- Covers the thin metal wire of a temple where it touches the head and hooks behind the ear.
- The wire is 1.03 mm with its lacquer. From the sleeve's front end it runs 17 mm straight, bends 35° on a 28 mm radius and 12° on 120 mm, then runs 7.3 mm straight to a soft tip.
- It can only go on from the rear, over a 1.15 mm head on the wire's end.
- The tip's front face is 2.4 × 1.9 mm, and the sleeve should not stand proud of it.
- When the glasses are folded, the sleeve rests on the far lens and must not scratch it.
- The optician re-bends the wire inside it.
- 80,000 a year; skin, sweat and sun.

A constant section over 66 mm is extruded tube, cut to length. Nylon (PA6) is smooth on skin and kind to a coated lens, and it bends along with the wire when the optician adjusts it.

The bore is 1.2 mm, to pass the 1.15 mm head. That leaves it loose on the wire, but it needs no glue: the ear bend keeps it from sliding forward and the tip closes the way back. The outside is 1.8 mm, just within the tip's thinner side, and the wall is 0.3 mm.

The tube is formed warm to the same two arcs as the wire. A straight tube would keep pushing against the bend and could pull the fitted shape open. It is also warmed for assembly, so that it follows the wire as it slides on.

The part in FreeCAD (millimetres):

```python
"""Ear sleeve."""

import math

import FreeCAD as App
import Part
from FreeCAD import Vector

EAR_TURN = -84
EAR = [(17, EAR_TURN, 35, 28), (0, 0, 12, 120), (7.3, 0, 0, 0)]
SLEEVE_D = 1.8
SLEEVE_BORE = 1.2  # the nylon tube slips over the barb, and the ear bend keeps it in place
SLEEVE_BENDS = [(straight, bend, radius) for straight, _, bend, radius in EAR]


def centre_line(table):
    """A wire's axis, which starts at the origin along x."""
    edges = []
    point = Vector(0, 0, 0)
    heading = 0
    for straight, bend, radius in table:
        if straight:
            angle = math.radians(heading)
            end_point = point + Vector(math.cos(angle), math.sin(angle), 0) * straight
            edges.append(Part.LineSegment(point, end_point).toShape())
            point = end_point
        if bend:
            start, end = math.radians(heading), math.radians(heading + bend)
            mid_point, end_point = [
                point
                + Vector(
                    radius * (math.sin(angle) - math.sin(start)),
                    radius * (math.cos(start) - math.cos(angle)),
                    0,
                )
                for angle in ((start + end) / 2, end)
            ]
            edges.append(Part.Arc(point, mid_point, end_point).toShape())
            point = end_point
            heading += bend
    return Part.Wire(edges)


def rod(diameter, path):
    """A round solid along a path that starts at the origin along x."""
    profile = Part.Wire([Part.makeCircle(diameter / 2, Vector(0, 0, 0), Vector(1, 0, 0))])
    return path.makePipeShell([profile], True, False)


path = centre_line(SLEEVE_BENDS)
result = rod(SLEEVE_D, path).cut(rod(SLEEVE_BORE, path))
Part.show(result)
```
